In a toy's four-stage gearbox, design the compound gear between the first and third shafts. Axial positions count from the gearbox's middle plane, left positive. A 10-tooth nylon pinion, module 0.5, drives it 3:1 from 10.1 mm away, between -7 and -4.1 mm. On that same shaft a disc of 6.76 mm radius turns from -4.1 to -1.7 mm. Our gear drives a 36-tooth nylon wheel, 11.6 mm away between -1.1 and 1.1 mm, at 3.6:1. The driving pinion has a profile shift of +0.3 module, the 36-tooth wheel one of -0.2. A further wheel of 9.9 mm radius, on an axis 12.5 mm away, sweeps 2.0 to 5.2 mm. The gear runs on a fixed 2 mm steel pin, between a boss at -7.1 and a wall at 7.6. It is greased, turns at 1,100 rpm and sees up to 12 mN m; 100,000 are needed yearly.

The two ratios give a 30-tooth wheel and a 10-tooth pinion. I mould both as one piece in acetal, since both partners are nylon.

The wheel is 2.5 mm wide, from -7 to -4.5 mm, and lies 0.4 mm off the neighbour's disc, of which end play can take 0.3 mm. The pinion runs from -1.4 to 1.2 mm, so it covers the 2.2 mm wheel that it drives. It must end there: its tips reach 3.1 mm from the axis, and the wheel that sweeps from 2.0 mm leaves only 2.6 mm. Beyond it a hub of 3.7 mm diameter passes that wheel.

Between wheel and pinion a 6.3 mm spacer ties the two together. It can't be much thicker, because the disc comes within 3.34 mm of this axis. At 12 mN m the pinion's teeth carry 12 / 2.5 = 4.8 N. The hub ends at 7.4 mm, which leaves 0.3 mm of end play.

CAD program (FreeCAD, mm):

```python
"""Second gear."""

import math
import FreeCAD as App
import Part
from FreeCAD import Vector

DRAFT = 1  # degrees, on walls
PIN_DRAFT = 0.6  # degrees, on ribs, bosses and bores
PIN_BORE = 2.1
MODULE = 0.5
BACKLASH = 0.05
PINION_SHIFT = 0.3
WHEEL_SHIFT = -0.2
PINION_TEETH = 10
SECOND_TEETH = 30
GEAR_END = -7
SECOND_X = (GEAR_END, -4.5, -1.4, 1.2)
CASE_IN = 7.6


def slope(degrees):
    return math.tan(math.radians(degrees))


def post(diameter, start, end, draft=PIN_DRAFT):
    """A round post or hole along Z: of this diameter at start, narrowing by the draft toward end."""
    length = abs(end - start)
    return Part.makeCone(diameter / 2, diameter / 2 - length * slope(draft), length, Vector(0, 0, start), Vector(0, 0, end - start))


def gear_outline(teeth, shift, z, tip_off=0):
    """Involute teeth at 20 degrees, the first on +x."""
    pitch_r, pressure = MODULE * teeth / 2, math.radians(20)
    base = pitch_r * math.cos(pressure)
    tip = pitch_r + MODULE * (1 + shift) - tip_off
    root = pitch_r - MODULE * (1.25 - shift)

    def involute(angle):
        return math.tan(angle) - angle

    def half(r):
        thickness = MODULE * (math.pi / 2 + 2 * shift * math.tan(pressure)) - BACKLASH
        return thickness / (2 * pitch_r) + involute(pressure) - involute(math.acos(min(base / r, 1)))

    def spot(k, way, r):
        angle = 2 * math.pi * k / teeth + way * half(r)
        return Vector(r * math.cos(angle), r * math.sin(angle), z)

    start, edges = max(base, root), []
    middle = (start + tip) / 2
    for k in range(teeth):
        if start > root:
            edges.append(Part.LineSegment(spot(k, -1, root), spot(k, -1, start)).toShape())
        edges.append(Part.Arc(spot(k, -1, start), spot(k, -1, middle), spot(k, -1, tip)).toShape())
        edges.append(Part.LineSegment(spot(k, -1, tip), spot(k, 1, tip)).toShape())
        edges.append(Part.Arc(spot(k, 1, tip), spot(k, 1, middle), spot(k, 1, start)).toShape())
        if start > root:
            edges.append(Part.LineSegment(spot(k, 1, start), spot(k, 1, root)).toShape())
        edges.append(Part.LineSegment(spot(k, 1, root), spot((k + 1) % teeth, -1, root)).toShape())
    return Part.Face(Part.Wire(edges))


def spur(teeth, z0, z1):
    shift, tip_off = (WHEEL_SHIFT, 0) if teeth > 20 else (PINION_SHIFT, 0.04)
    return gear_outline(teeth, shift, z0, tip_off).extrude(Vector(0, 0, z1 - z0))


def gear_hub(face):
    """From a gear's face to the left wall of the case."""
    return post(3.7, face, CASE_IN - 0.2)


teeth = SECOND_TEETH
faces = SECOND_X

gear = spur(teeth, *faces[:2])
gear = gear.fuse(post(MODULE * (PINION_TEETH + 2.6), faces[2], faces[0] + 1, -DRAFT))
gear = gear.fuse(spur(PINION_TEETH, *faces[2:]))
gear = gear.fuse(gear_hub(faces[3])).removeSplitter()
gear = gear.cut(Part.makeCylinder(PIN_BORE / 2, faces[3] - GEAR_END + 1, Vector(0, 0, GEAR_END - 1)))
gear = gear.cut(post(PIN_BORE, faces[3], CASE_IN, -PIN_DRAFT))

result = gear
Part.show(result)
```
